Floor of a warehouse robot that lifts 600 kg; 300 a year. It hangs 20 mm over dusty concrete, inside a 960 × 760 mm body with R250 corners. Bumpers 15 mm deep wrap the corners, 1 mm proud. Datum: plate centre, x aft, mm.

On top, parallel to each other:
- lift screws at (−200,0), (100,±173), 2.1 kN each; flange 96, four M8 on 78
- guide posts at (−150,±140), (205,0); flange 72, four M8 on 55

Steel frame walls, 8 thick: across at x=±258; lengthwise at y=±88, ±354; aft ±148, ±248; forward ±108, ±290.

Also M8 for the motor stand at (216,−131), (216,−51), (125,−108) and the belt tensioner at (97,−38), (97,−14); M5 for the cameras at (±16,±121), their window (four on 125 round the centre) and an earth lead at (−225,128); M6 for the wheel arms' rubber buffers at (−115,±277.5); M4 for the safety controller at (−386,−35), (−290,−35), the converter at (−242,320), (−114,320) and the speaker at (−372,50), (−304,50), with a 36 sound hole midway.

Welded in: two buffer posts with 16 mm spigots at (320,±322), and the belt jack's lug, 8 thick, across at (164,−26). Pressed in: 6 mm pins for the cover at (−205,±366.7), (140,±366.7).

Passing through: wheels 200 × 50 at (0,±320), axle 80 above the underside, moving ±10; casters sweeping 135 at (−340,±200), (340,±229); a 98 view at the centre. Keep it light.

The frame welds to this plate and the lift bolts to it, so I want one flat piece that needs no tool: 10 mm S355, laser-cut, with threads tapped straight into it.

At the corners the rim lies 14 mm inside the body outline, which puts a 15 mm bumper 1 mm proud. Slots 8.4 mm wide take the walls' tabs, so the frame locates itself for welding.

Welding will pull the plate out of flat, and the screws and posts must stay parallel. Their six seats, 96 and 72 mm across, are therefore milled 1.5 mm deep in one set-up afterwards.

A wheel that sinks 10 mm cuts the plate over about 160 mm, so its slot is 184 mm long. The caster holes are 146 mm, about 5 mm clear of the sweep all round. The centre hole is 100 mm.

Eleven windows with R15 corners, clear of the screws and posts, save about 7 kg. Cut edges are broken 0.4 mm for hands and paint.

The model, in build123d:

```python
"""Base plate. Its underside is z = 0."""

import math
from build123d import *

def polar(r, angle):
    return r * math.cos(math.radians(angle)), r * math.sin(math.radians(angle))


def circle_of(d, count, first=0):
    return [polar(d / 2, first + 360 * k / count) for k in range(count)]


def four(x, y):
    return [(-x, -y), (-x, y), (x, -y), (x, y)]


def about(centres, pattern):
    return [(x + u, y + v) for x, y in centres for u, v in pattern]


EDGE_BREAK = 0.4  # chamfer of cut edges that a hand meets
LENGTH, WIDTH, CORNER_R = 960, 760, 250
CORNER_X = LENGTH / 2 - CORNER_R
FLOOR_GAP = 20
DRAFT = 1  # degrees by which the body's sides lean in toward the top
SHELL_WALL = 3.5
BUMPER_PROUD, BUMPER_DEPTH, BUMPER_GAP = 1, 15, 134
BLOCK_L = 17
BLOCK_HOLE = 7.5
BOND = 0.1
COVER_PIN_D = 6
FLANK_BLOCK_XS = (-205, 140)
COVER_PIN_SEAT = COVER_PIN_D - 0.02  # reamed undersize, as only the press fit keeps a pin in its through hole
BASE_T = 10
WALL_T = 8
BASE_Z = FLOOR_GAP + BASE_T
BASE_INSET, EAR_Y, EAR_X = BUMPER_DEPTH - BUMPER_PROUD, 375, 470.5
CROSS_X, RAIL_Y, INNER_WEB_Y, OUTER_WEB_Y, CHEEK_Y, PIVOT_WALL_Y, RIB_Y = 258, 354, 108, 290, 148, 248, 88
WEB_X = CROSS_X + WALL_T / 2
TAB_L = 30
TAB_PLAY = 0.4
CROSS_TABS = (-325, -55, 55, 325)
RAIL_TABS = (-170, 170)
RIB_TABS = (-210, 100)
WEB_TAB = 50
CHEEK_TAB = 145
PIVOT_WALL_TAB = 200
DECK_WINDOW = (338, 116, 170)
CASTER_X, FRONT_CASTER_Y, REAR_CASTER_Y, CASTER_HOLE = 340, 200, 229, 146
CASTERS = four(CASTER_X, FRONT_CASTER_Y)[:2] + four(CASTER_X, REAR_CASTER_Y)[2:]
WHEEL_SLOT_L, WHEEL_SLOT_Y = 184, 266
BASE_WINDOWS = [(-238, -108, 192, 256), (-92, 24, 148, 242), (108, 238, 268, 334), (172, 238, 156, 226), (282, 378, 15, 115)]
ODD_WINDOW = (-238, -138, -336, -272)
BASE_WINDOW_R = 15
SOUND_HOLE = 36
ARM_Y = 270
ARM_T = 15
BUFFER_STUD = (6, 10)
NOSE_BUFFER_X = -115
TAIL_BUFFER = (320, 322)
BUFFER_SPIGOT = (16, 8)
SPOT_FACE = 1.5  # the seats of screw housings and post feet, milled after welding
SCREWS = circle_of(400, 3, 180)
BLOCK_FLANGE_D = 96
BLOCK_SCREWS = circle_of(78, 4, 45)
POSTS = [(-150, -140), (-150, 140), (205, 0)]
FOOT_FLANGE_D = 72
FOOT_SCREWS = circle_of(55, 4, 45)
PILLARS = [(216, -131), (216, -51), (125, -108)]
IDLER = (140, -26)
SLIDE_SCREWS = [(-43, -12), (-43, 12)]
JACK_X = 164
BRIDGE_SCREWS = four(16, 121)
WINDOW_BORE = 100
WINDOW_SCREWS = circle_of(125, 4, 45)
BAY_X, BAY_SCREWS, SAFETY_Y, SPEAKER_Y, SPEAKER_SCREWS = DECK_WINDOW[0], [(-48, 0), (48, 0)], -35, 50, [(-34, 0), (34, 0)]
CONVERTER = (-178, 320)
CONVERTER_SCREWS = [(-64, 0), (64, 0)]


def holes(points, d, plane=Plane.XY, reach=60):
    """Round cuts square to a plane, as deep as reach on each side of it."""
    with Locations(plane), Locations(*points):
        Cylinder(d / 2, 2 * reach, mode=Mode.SUBTRACT)


def eased_holes(points, d, z, turn=(0, 0, 0)):
    """Through holes whose mouths at height z are countersunk to break the edge; turned over for an underside."""
    with Locations(*[Location((x, y, z), turn) for x, y in points]):
        CounterSinkHole(d / 2, d / 2 + EDGE_BREAK, counter_sink_angle=90)


def lean(z):
    return (z - FLOOR_GAP) * math.tan(math.radians(DRAFT))


def plan(inset, z=0):
    """The body's outline from above, drawn in by inset."""
    with BuildSketch(Plane.XY.offset(z)) as outline:
        RectangleRounded(LENGTH - 2 * inset, WIDTH - 2 * inset, CORNER_R - inset)
    return outline.sketch


BLOCK_REACH = lean(BASE_Z) + BOND + BLOCK_L - BLOCK_HOLE
FLANK_BLOCKS = [(x, side * (WIDTH / 2 - SHELL_WALL - BLOCK_REACH)) for x in FLANK_BLOCK_XS for side in (-1, 1)]
BUFFERS, BUFFER_POSTS = ([(x, -y), (x, y)] for x, y in ((NOSE_BUFFER_X, ARM_Y + ARM_T / 2), TAIL_BUFFER))
BAY_HOLES = about([(-BAY_X, SAFETY_Y)], BAY_SCREWS) + about([(-BAY_X, SPEAKER_Y)], SPEAKER_SCREWS) + about([CONVERTER], CONVERTER_SCREWS)
EARTH_STUD = (-225, 128)
BASE_THREADS = {8: about(SCREWS, BLOCK_SCREWS) + about(POSTS, FOOT_SCREWS) + PILLARS + about([IDLER], SLIDE_SCREWS),
                BUFFER_STUD[0]: BUFFERS, 5: BRIDGE_SCREWS + WINDOW_SCREWS + [EARTH_STUD], 4: BAY_HOLES}
LIFT_SEATS = {BLOCK_FLANGE_D: SCREWS, FOOT_FLANGE_D: POSTS}


def base_outline():
    """What the laser cuts of the base plate; these edges are broken on both faces."""
    long_tabs = [(x, RAIL_Y) for x in RAIL_TABS] + [(x, RIB_Y) for x in RIB_TABS] + [(WEB_X + CHEEK_TAB, CHEEK_Y)]
    long_tabs += [(PIVOT_WALL_TAB, PIVOT_WALL_Y), (-WEB_X - WEB_TAB, INNER_WEB_Y), (-WEB_X - WEB_TAB, OUTER_WEB_Y)]
    with BuildSketch() as outline:
        add(plan(BASE_INSET))
        RectangleRounded(2 * CORNER_X - 2, 2 * EAR_Y, 3)
        RectangleRounded(2 * EAR_X, BUMPER_GAP - 4, 3)
        with Locations((0, -EAR_Y), (0, EAR_Y)):
            RectangleRounded(WHEEL_SLOT_L, 2 * (EAR_Y - WHEEL_SLOT_Y), 8, mode=Mode.SUBTRACT)
        for x0, x1, y0, y1 in BASE_WINDOWS + [(x0, x1, -y1, -y0) for x0, x1, y0, y1 in BASE_WINDOWS] + [ODD_WINDOW]:
            with Locations((x0, y0)):
                RectangleRounded(x1 - x0, y1 - y0, BASE_WINDOW_R, align=Align.MIN, mode=Mode.SUBTRACT)
        with Locations(*[(side * CROSS_X, y) for side in (-1, 1) for y in CROSS_TABS], (JACK_X, IDLER[1])):
            Rectangle(WALL_T + TAB_PLAY, TAB_L + TAB_PLAY, mode=Mode.SUBTRACT)
        with Locations(*[(x, side * y) for x, y in long_tabs for side in (-1, 1)]):
            Rectangle(TAB_L + TAB_PLAY, WALL_T + TAB_PLAY, mode=Mode.SUBTRACT)
        for points, d in ((CASTERS, CASTER_HOLE), ([(0, 0)], WINDOW_BORE), ([(-BAY_X, SPEAKER_Y)], SOUND_HOLE), (BUFFER_POSTS, BUFFER_SPIGOT[0] + TAB_PLAY)):
            with Locations(*points):
                Circle(d / 2, mode=Mode.SUBTRACT)
    return outline.sketch


UNDER = (180, 0, 0)

with BuildPart() as plate:
    extrude(base_outline(), BASE_T)
    chamfer(plate.edges().filter_by(Plane.XY), EDGE_BREAK)
    eased_holes(FLANK_BLOCKS, COVER_PIN_SEAT, 0, UNDER)
    for d, points in LIFT_SEATS.items():
        holes(points, d, Plane.XY.offset(BASE_T), SPOT_FACE)
    for thread, points in BASE_THREADS.items():
        eased_holes(points, thread, 0, UNDER)

result = plate.part
```
